Design the bone of the thumb: it joins the driven plates at the knuckle to the soft pad at the tip. Origin on the knuckle, X along the thumb. Two plates, 1.5 mm thick and 5 mm apart, reach from the knuckle to about X 26; the connection can lie between X 17 and 23, near Y 2. The pad, 16 mm across, has its base at (42.5, 12) and points 28 degrees up from X. It has a pocket 5.8 x 4.6 mm and 10.2 mm deep, and should fit tightly. A plastic cover goes over your part and needs one M2 screw at (29, 3.4). When the knuckle's overload clutch slips, about 90 N acts at the pad. One an arm, 60 a year.

A flat bone between two flat plates can be cut by laser from 5 mm 6061, which fills the gap exactly. Its holes, 2 mm and less, are too small for the laser at that thickness; drilling, tapping and reaming finish it.

Two 2 mm pins join it to the plates, at (17, 1.5) and (22.5, 2). The pad lies about 33 mm from their middle, so 90 N makes 3 N m there. Over 5.5 mm between the pins, that is some 580 N on the harder loaded one, or 58 MPa on 2 x 5 mm of aluminium. The holes are reamed with the core clamped between its plates; drilled apart, two close press fits through three pieces wouldn't line up.

From the pins the outline bends up to the pad and ends in a tang 6 mm wide and 10 mm long. It is slightly larger than the pad's pocket, so the silicone stretches over it before it is bonded. The two corners at the tang's end have a 1 mm radius, so they don't cut the pad. The laser leaves the edges round its two flat faces sharp, though, and stretched silicone tears from a nick. So the whole outline is rounded to 0.3 mm on both faces, with a file, before the pad goes on. An M2 thread through the full 5 mm holds the cover.

The model, in CadQuery:

```python
"""Thumb core."""

import math
import cadquery as cq

TIGHT = 0.02  # holes for dowels take the undersize reamer


def polar(radius, angle):
    return radius * math.cos(math.radians(angle)), radius * math.sin(math.radians(angle))


WHEEL_HALF = 2.5
LINK_PIN = 2
TIP_THREAD = 2
THUMB_BEND, THUMB_PAD = (28, 3.5), (42.5, 12, 28)
THUMB_PINS, THUMB_SCREW = [(17, 1.5), (22.5, 2)], (29, 3.4)
TANG_HALF = 3
TANG_LENGTH = 10


def belt(*discs):
    """A wire along a taut line, anticlockwise round discs (x, y, radius); it passes inside those of negative radius."""
    spans = []
    for (x0, y0, r0), (x1, y1, r1) in zip(discs, discs[1:] + discs[:1]):
        spans.append(math.degrees(math.atan2(y1 - y0, x1 - x0) - math.asin((r1 - r0) / math.hypot(x1 - x0, y1 - y0))) - 90)
    turns = []
    for (x, y, r), came, goes in zip(discs, spans[-1:] + spans, spans):
        swept = (goes - came) % 360 if r > 0 else -((came - goes) % 360)
        arc = [polar(r, came + swept * f) for f in (0, 0.5, 1)]
        turns.append([(x + dx, y + dy) for dx, dy in arc])
    outline = cq.Workplane("XY").moveTo(*turns[-1][2])
    for start, mid, end in turns:
        outline = outline.lineTo(*start).threePointArc(mid, end)
    return outline.close()


def from_pad(pad, along, across):
    """A point near a fingertip pad: along the way it points."""
    x, y, angle = pad
    (ax, ay), (bx, by) = polar(along, angle), polar(across, angle + 90)
    return x + ax + bx, y + ay + by


def tang(pad):
    return [(*from_pad(pad, TANG_LENGTH - 1, side * (TANG_HALF - 1)), 1) for side in (-1, 1)]


def thumb_core_plan():
    return belt(
        (*THUMB_PINS[0], 3.7),
        (*THUMB_BEND, 4.6),
        (*from_pad(THUMB_PAD, -2, -TANG_HALF - 4), -4),
        *tang(THUMB_PAD),
        (*from_pad(THUMB_PAD, -14, TANG_HALF + 5), -5),
    )


core = (
    thumb_core_plan()
    .extrude(2 * WHEEL_HALF)
    .faces("|Z")
    .edges()
    .fillet(0.3)  # filed, so that the stretched pad doesn't tear
)

top = cq.Plane(origin=(0, 0, 2 * WHEEL_HALF))
core = core.copyWorkplane(cq.Workplane(top)).pushPoints([THUMB_SCREW]).hole(TIP_THREAD)

# Reamed for a pressed dowel, with a lead-in.
core = (
    core.copyWorkplane(cq.Workplane(top))
    .pushPoints(THUMB_PINS)
    .cskHole(LINK_PIN - TIGHT, LINK_PIN + 0.6, 90)
)

result = core
```
